The large front cover of a driverless pallet truck hides its battery and drives, and comes off for service. Datum: x rearward from the steering axis, z from the floor.

- It lies on steel side panels, outer faces at y ±411. Each side has M5 threads at x −10, z 300.5, 636 and 1,406.
- Below, a skirt curved to R745, nose at x −160, ends at z 285. The joint must hide its edge.
- Above, a light band's lower edge rises from z 1,457 at the nose to 1,536 at x 31.
- On one side a charging plate fills x 37 to 227, z 253 to 413.
- A bumper's nose at x −200 takes collisions; the cover sees knees and trolleys.
- 5 to 40 °C, fitted at about 20 °C.
- One person must be able to take it off toward the front.
- 300 a year, without moulds.

A cover that curves about upright lines only can start as a flat sheet. I cut 5 mm ABS on a router, form it hot over a buck and paint it. It weighs about 7 kg, and a knock that would dent steel sheet springs back.

The face is an arc of R750 with R20 corners. Straight, parallel returns lie on the side panels, so once six screws are out the cover slides off forward and down, along the light band's slope of 22°. Its foot at z 270 overlaps the skirt by 15, and its top stops 1 mm under the light band.

The returns run back to x 87, but below z 435 they stop at x 5, which leaves 32 to the charging plate. Both sides are alike. Above z 683 they slope forward to x 31.

ABS grows about 78 × 10⁻⁶ per kelvin more than steel. Over the 1,105 between outer screws, 20 K makes 1.7 mm. The cover hangs on round top holes; the lower four are upright slots, 8.5 long, that let an M5 screw shift 1.75 each way.

The model, in FreeCAD:

```python
"""Front cover."""

import math
import FreeCAD as App
import Part
from FreeCAD import Vector

CLEAR = {3: 3.4, 4: 4.5, 5: 5.5, 6: 6.6, 8: 9, 10: 11, 12: 13.5, 16: 17.5}  # clearance holes, ISO 273 medium
NOSE, HALF, TOP = -165, 416, 1655
FACE_R, FACE_ANGLE, CORNER_R = 750, 32, 20
FACE_X = NOSE + FACE_R
COVER_T = 5
COVER_FOOT, COVER_NOTCH, COVER_STEP, COVER_SEAM = 270, (5, 435), (87, 683), (31, 780)
COVER_SCREW_X, COVER_SLOT = -10, 8.5  # the cover hangs on its top screws, and grows with heat along its lower slots
DECK_X, DECK_Z, DECK_SLOPE = 155, 1653, 22
DECK_RIM = 20
BAND_W = (-62, -DECK_RIM)
FLOOR_Z, FLOOR_T = 293, 15  # the drive deck
RIB_Z = (630, 1400)
RIB_T = 12
COVER_SCREW_Z = (FLOOR_Z + FLOOR_T / 2, *(z + RIB_T / 2 for z in RIB_Z))


def outline(y, *corners):
    """An upright face at y through corners (x, z) or (x, z, radius)."""
    points, arcs, ends = [Vector(c[0], y, c[1]) for c in corners], [], []
    for k, (here, corner) in enumerate(zip(points, corners)):
        back = (points[k - 1] - here).normalize()
        on = (points[(k + 1) % len(points)] - here).normalize()
        radius, half = corner[2] if len(corner) > 2 else 0, back.getAngle(on) / 2
        ends.append([here + way * (radius / math.tan(half)) for way in (back, on)])
        middle = here + (back + on).normalize() * (radius / math.sin(half) - radius)
        arcs.append(Part.Arc(ends[k][0], middle, ends[k][1]).toShape() if radius else None)
    edges = []
    for k, arc in enumerate(arcs):
        edges.append(Part.LineSegment(ends[k - 1][1], ends[k][0]).toShape())
        if arc:
            edges.append(arc)
    return Part.Face(Part.Wire(edges))


def deck_z(x, w):
    """The height at x of a plane w above the deck."""
    return DECK_Z + (x - DECK_X) * math.tan(math.radians(DECK_SLOPE)) + w / math.cos(math.radians(DECK_SLOPE))


def cover_top(x):
    """The height of the cover's outer top edge at x."""
    return deck_z(x, BAND_W[0] - 1)


def curved_wall(center, radius, start, end):
    """A round piece of the wall, between two angles from -x towards +y. Its top edge is square to it."""
    def at(r, angle):
        a = math.radians(angle)
        return Vector(center.x - r * math.cos(a), center.y + r * math.sin(a), COVER_FOOT)

    def top_edge(r):
        middle = Vector(center.x, center.y, cover_top(center.x))
        ellipse = Part.Ellipse(Vector(center.x - r, center.y, cover_top(center.x - radius)), middle + Vector(0, r, 0), middle)
        return ellipse.toShape(math.radians(start - 3), math.radians(end + 3))

    inner, mid = radius - COVER_T, (start + end) / 2
    profile = Part.Wire([
        Part.Arc(at(radius, start), at(radius, mid), at(radius, end)).toShape(),
        Part.LineSegment(at(radius, end), at(inner, end)).toShape(),
        Part.Arc(at(inner, end), at(inner, mid), at(inner, start)).toShape(),
        Part.LineSegment(at(inner, start), at(radius, start)).toShape(),
    ])
    wall = Part.Face(profile).extrude(Vector(0, 0, TOP - COVER_FOOT))
    above = Part.makeRuledSurface(top_edge(radius + 5), top_edge(inner - 5)).extrude(Vector(0, 0, 400))
    return wall.cut(above)


def slot(x, z, length, width):
    """An upright slot through both sides."""
    r, h, y = width / 2, (length - width) / 2, -HALF - 1
    profile = Part.Wire([
        Part.Arc(Vector(x + r, y, z + h), Vector(x, y, z + h + r), Vector(x - r, y, z + h)).toShape(),
        Part.LineSegment(Vector(x - r, y, z + h), Vector(x - r, y, z - h)).toShape(),
        Part.Arc(Vector(x - r, y, z - h), Vector(x, y, z - h - r), Vector(x + r, y, z - h)).toShape(),
        Part.LineSegment(Vector(x + r, y, z - h), Vector(x + r, y, z + h)).toShape(),
    ])
    return Part.Face(profile).extrude(Vector(0, 2 * (HALF + 1), 0))


# the housing's outline from above: the arc, a short flat and a corner on each side
angle = math.radians(FACE_ANGLE)
on, inward = Vector(math.sin(angle), math.cos(angle), 0), Vector(math.cos(angle), -math.sin(angle), 0)
arc_end = Vector(FACE_X, 0, 0) - inward * FACE_R
flat_end = arc_end + on * ((HALF - CORNER_R * (1 - math.sin(angle)) - arc_end.y) / on.y)
corner_center = flat_end + inward * CORNER_R

nose = curved_wall(Vector(FACE_X, 0, 0), FACE_R, -FACE_ANGLE, FACE_ANGLE)
corner = curved_wall(corner_center, CORNER_R, FACE_ANGLE, 90)
flat = Part.Face(Part.makePolygon([
    Vector(arc_end.x, arc_end.y, COVER_FOOT),
    Vector(flat_end.x, flat_end.y, COVER_FOOT),
    Vector(flat_end.x, flat_end.y, cover_top(flat_end.x)),
    Vector(arc_end.x, arc_end.y, cover_top(arc_end.x)),
    Vector(arc_end.x, arc_end.y, COVER_FOOT),
])).extrude(inward * COVER_T)

(x0, z0), (x1, z1), (x2, z2), front = COVER_NOTCH, COVER_STEP, COVER_SEAM, corner_center.x
side = outline(HALF, (front, COVER_FOOT), (x0, COVER_FOOT, 5), (x0, z0, 5), (x1, z0, 5), (x1, z1, 60), (x2, z2, 60), (x2, cover_top(x2), 3), (front, cover_top(front)))
side = side.extrude(Vector(0, -COVER_T, 0))

left = [flat, corner, side]
right = [piece.mirror(Vector(0, 0, 0), Vector(0, 1, 0)) for piece in left]
cover = nose.multiFuse(left + right).removeSplitter()

holes = [slot(COVER_SCREW_X, z, COVER_SLOT, CLEAR[5]) for z in COVER_SCREW_Z[:-1]]
holes.append(Part.makeCylinder(CLEAR[5] / 2, 2 * (HALF + 1), Vector(COVER_SCREW_X, -HALF - 1, COVER_SCREW_Z[-1]), Vector(0, 1, 0)))
for hole in holes:
    cover = cover.cut(hole)

result = cover
Part.show(result)
```
